A sliding arm feeds a welding torch over the work; a pinion drives it through a separate rack. Distances are from the face where the torch head begins.

- Torch head: 16 mm bore, 9 mm deep, fixed for good. The torch hangs 83 mm to the side, beyond a pivot 19 mm from the face.
- Guide: 19.10 mm bore, 62 mm long, slit on the rack's side.
- Rack: 6.35 mm square, 153.9 mm long, starting at 23.7 mm, its back 7.65 mm from the arm's axis. Two M3 screws hold it from behind, at 30 and 162 mm.
- Feed: 120 mm, from the head against the guide to an M4 screw at 174 mm, opposite the rack. Its 7 mm head enters an 11.5 mm deep notch in the guide.
- A knock of 150 N at the torch.
- Spatter and damp; 1,000 a year.

Bright bar of 19.05 mm slides in the guide as it comes, with 0.05 mm of play. Free-cutting steel suits the turning and drilling, and zinc keeps off rust.

Fully fed out, a 150 N knock acts 139 mm from the guide: 20.9 N m, about 36 MPa where the rack's slot weakens the bar. The same knock at 83 mm twists the head joint with 12.5 N m, so the 16.03 mm spigot is knurled as well as pressed. It is 8.5 mm long and stops short of the pivot.

The slot is 6.4 mm wide and under 2 mm deep. It keeps the rack straight and runs out at the tail, so the mill enters freely.

On the far side the M3 heads sink fully below the surface, so they pass through the guide. The M4 stop has a 1.5 mm deep flat seat. With the notch taking its head, 180 mm of bar gives the full feed.

The model, in FreeCAD:

```python
"""Arm."""

import FreeCAD as App
import Part
from FreeCAD import Vector
from math import pi, radians, tan

EDGE = 0.5
PITCH = {3: 0.5, 4: 0.7, 5: 0.8, 6: 1, 8: 1.25}  # ISO coarse threads
CLEAR = {3: 3.4, 4: 4.5, 5: 5.5, 6: 6.6, 8: 9}  # clearance holes
PRESS = 0.03
ARM_D, ARM_LENGTH, ARM_SPIGOT, ARM_X = 19.05, 180, (16, 8.5), -85  # the spigot is knurled
FEED_STOP_Z = 174
FEED_STOP_SEAT = (8, 1.5)
FEED_MODULE = 1
RACK, RACK_TEETH, RACK_BACK = 6.35, 49, 7.65
RACK_LENGTH, RACK_START = RACK_TEETH * pi * FEED_MODULE, -ARM_X - 19.5 * pi * FEED_MODULE
RACK_SCREWS, RACK_SEAT_X, RACK_SEAT_D = (2 * pi, RACK_LENGTH - 5 * pi), -4.6, 6
UP = Vector(0, 0, 1)
LEFT = Vector(-1, 0, 0)
RIGHT = Vector(1, 0, 0)


def boss(d, length, at=Vector(0, 0, 0), along=UP):
    return Part.makeCylinder(d / 2, length, at, along)


def section(points):
    """The half section of a turned piece."""
    points = [Vector(r, 0, z) for r, z in points]
    return Part.Face(Part.makePolygon(points + points[:1]))


def tapped(at, along, m, deep):
    """A tapped hole; a blind one is drilled three pitches deeper than its thread."""
    d, depth = round(m - PITCH[m] + 0.01, 1), deep + 3 * PITCH[m]
    point = Part.makeCone(d / 2, 0, d / 2 * tan(radians(31)), at + along * depth, along)
    return [boss(m, deep, at, along), boss(d, depth, at, along), point]


RACK_SLOT = RACK + 0.05
FEED_STOP_AT = Vector(FEED_STOP_SEAT[1] - ARM_D / 2, 0, FEED_STOP_Z)
FEED_STOP_HOLE = tapped(FEED_STOP_AT, RIGHT, 4, 9.5)

spigot_r, arm_r = (ARM_SPIGOT[0] + PRESS) / 2, ARM_D / 2
arm = section([
    (0, -ARM_SPIGOT[1]),
    (spigot_r - EDGE, -ARM_SPIGOT[1]),
    (spigot_r, -ARM_SPIGOT[1] + EDGE),
    (spigot_r, 0),
    (arm_r - EDGE, 0),
    (arm_r, EDGE),
    (arm_r, ARM_LENGTH - EDGE),
    (arm_r - EDGE, ARM_LENGTH),
    (0, ARM_LENGTH),
]).revolve(Vector(0, 0, 0), UP, 360)

# rack slot, round at its lower end and open at the top
w, top = RACK_SLOT / 2, ARM_LENGTH + 10
a = Vector(RACK_BACK, -w, RACK_START)
b = Vector(RACK_BACK, w, RACK_START)
c = Vector(RACK_BACK, w, top)
d = Vector(RACK_BACK, -w, top)
slot = Part.Wire([
    Part.Arc(a, Vector(RACK_BACK, 0, RACK_START - w), b).toShape(),
    Part.LineSegment(b, c).toShape(),
    Part.LineSegment(c, d).toShape(),
    Part.LineSegment(d, a).toShape(),
])
arm = arm.cut(Part.Face(slot).extrude(RIGHT * ARM_D))

for z in RACK_SCREWS:
    at = Vector(-ARM_D / 2, 0, RACK_START + z)
    arm = arm.cut(boss(RACK_SEAT_D, ARM_D / 2 + RACK_SEAT_X, at, RIGHT))
    arm = arm.cut(boss(CLEAR[3], 2 * ARM_D, at, RIGHT))

arm = arm.cut(boss(*FEED_STOP_SEAT, FEED_STOP_AT, LEFT))
for tool in FEED_STOP_HOLE:
    arm = arm.cut(tool)

result = arm
Part.show(result)
```
